Background: a wheel module has two parallel plates with wheels and belts running between them. Eight of these posts in each robot set the gap.

Requirements:
- 63 mm between the plates' faces
- a 1/4-20 thread-forming screw, 19 mm long, comes through a 6.6 mm hole in each 2.3 mm plate, on the post's axis
- a tyre passes 9.4 mm from that axis at some places and belt teeth pass 9.9 mm from it at others. The post may end up at any angle after tightening.
- up to 90 N along the axis when the robot skids sideways
- a 1/2 in wrench must be able to hold it
- 6,400 a year, so work on each piece counts

The load is trivial: 90 N on some 88 mm² of metal is 1 MPa. What matters is two square ends, a thread in each and clearance at any angle.

Turned hexagon bar would need 12,800 holes drilled and tapped each year. I extrude the section in 6063-T6 with a 5.5 mm core hole instead. Each post is then one saw cut to 63 mm, and the screws form their own threads.

The outside is a hexagon 12.7 mm across flats, for the 1/2 in wrench. Its corners are rounded to 1 mm and reach 7.2 mm from the axis. That leaves 2.2 mm to the tyre and 2.7 mm to the belt however the post is turned.

A flute 1.5 mm deep along each flat takes out about 27 mm² of metal in all and leaves 2.1 mm of wall around the core hole. The lands beside the flutes still give the wrench its grip.

The model, in FreeCAD:

```python
"""Standoff."""

import math

import FreeCAD as App
import Part
from FreeCAD import Vector

STANDOFF_L = 63
PORT = 5.5  # core hole of a 1/4-20 thread-forming screw
ROD_AF, ROD_TIP_R, FLUTE_R, FLUTE_DEPTH = 12.7, 1, 2.2, 1.5


def polar(radius, angle):
    a = math.radians(angle)
    return Vector(radius * math.cos(a), radius * math.sin(a), 0)


def disc(radius, center):
    return Part.Face(Part.Wire(Part.makeCircle(radius, center)))


def rod_section():
    """A hexagon for a 1/2 in wrench, fluted along each flat."""
    # The inner hexagon grows by the tip radius, which rounds its corners
    corner_r = (ROD_AF / 2 - ROD_TIP_R) / math.cos(math.radians(30))
    hexagon = Part.makePolygon([polar(corner_r, 60 * (i % 6)) for i in range(7)])
    section = Part.Face(hexagon).makeOffset2D(ROD_TIP_R)
    flute_pos = ROD_AF / 2 - FLUTE_DEPTH + FLUTE_R
    cuts = [disc(FLUTE_R, polar(flute_pos, 30 + 60 * i)) for i in range(6)]
    cuts.append(disc(PORT / 2, Vector(0, 0, 0)))
    return section.cut(cuts).Faces[0]


standoff = rod_section().extrude(Vector(0, 0, STANDOFF_L))

result = standoff
Part.show(result)
```
